Base plate for the foot of a 4.4 kg walking robot.

- Datum: point under the ankle; x sideways, y toward the heel.
- Above: the ankle fork's flat foot, 3 thick, with M2 threads at x ±13, y −10, 16 and 42. In front it is 26 wide, and its flat ends at y −24.
- Also above: a foot cover with M2 inserts at x ±26, y −20 and 52. Its skirt surrounds the plate, and is 71.8 wide inside, from y −51.4 to 69.4. Its corners are cut at 45°, inside by 16.1 at the toe and 11.1 at the heel.
- Below: a 1 mm rubber pad is glued on, so nothing may stand out there. It has a 5 mm hole at each screw, for the head and the key.
- Load: the whole weight, 43 N, on the toe edge; more on landing.
- Carpet, indoors.
- 40 a year.

The plate has to be flat, thin and stiff enough to stand on one edge. I take 2 mm 5052, laser-cut. With 43 N at the toe, 27 mm ahead of the fork's flat, it bends by 43 × 27 = 1160 N mm. Even if only the 26 mm under the fork's front carry that, it is about 67 MPa, a third of the sheet's yield. That leaves room for landings.

It follows the inside of the cover's skirt with 0.3 mm all round, which gives 71.2 × 120.2. The ground contact is then as large as the cover allows, and the skirt hides most of the cut edge. The corners have a radius of 3.

Ten holes are countersunk from below, six for the fork and four for the cover. The heads end flush with the underside, and the plate comes off downward. The plate has no folds, so it needs nothing after the laser but countersinking and anodising.

CAD program (OpenSCAD, mm):

```openscad
// Sole.

$fn = 96;

THICK = 2;
M2_CLEAR = 2.2;
M2_SUNK = 4.5;
SOLE_HALF = 37.5;
SOLE_TOE = 53;
SOLE_HEEL = 71;
SOLE_CORNER = [17, 12];
SOLE_SCREWS = [for (x = [-13, 13], y = [-10, 16, 42]) [x, y]];
COVER_SKIRT = [1.6, 1.6];
SOLE_INSET = COVER_SKIRT[1] + 0.3;
COVER_SCREWS = [for (x = [-26, 26], y = [-20, 52]) [x, y]];
eps = 0.01;


// Corners with their mirror images across the second axis.
function both_sides(half) = concat(
    half,
    [for (k = [len(half) - 1 : -1 : 0]) [-half[k][0], half[k][1]]]
);


// Countersunk from below.
module holes(spots, d, deep, sunk) {
    for (spot = spots)
        translate(spot) {
            translate([0, 0, -eps])
                cylinder(h = deep + 2 * eps, d = d);
            translate([0, 0, -eps])
                cylinder(h = (sunk - d) / 2 + eps, r1 = sunk / 2 + eps, r2 = d / 2);
        }
}


module sole_outline(inset = 0, r = 3) {
    toe = SOLE_CORNER[0];
    heel = SOLE_CORNER[1];
    offset(r = r)
        offset(delta = -inset - r)
            polygon(both_sides([
                [SOLE_HALF - toe, -SOLE_TOE],
                [SOLE_HALF, toe - SOLE_TOE],
                [SOLE_HALF, SOLE_HEEL - heel],
                [SOLE_HALF - heel, SOLE_HEEL]
            ]));
}


difference() {
    linear_extrude(THICK)
        sole_outline(SOLE_INSET);
    holes(concat(SOLE_SCREWS, COVER_SCREWS), M2_CLEAR, THICK, M2_SUNK);
}
```
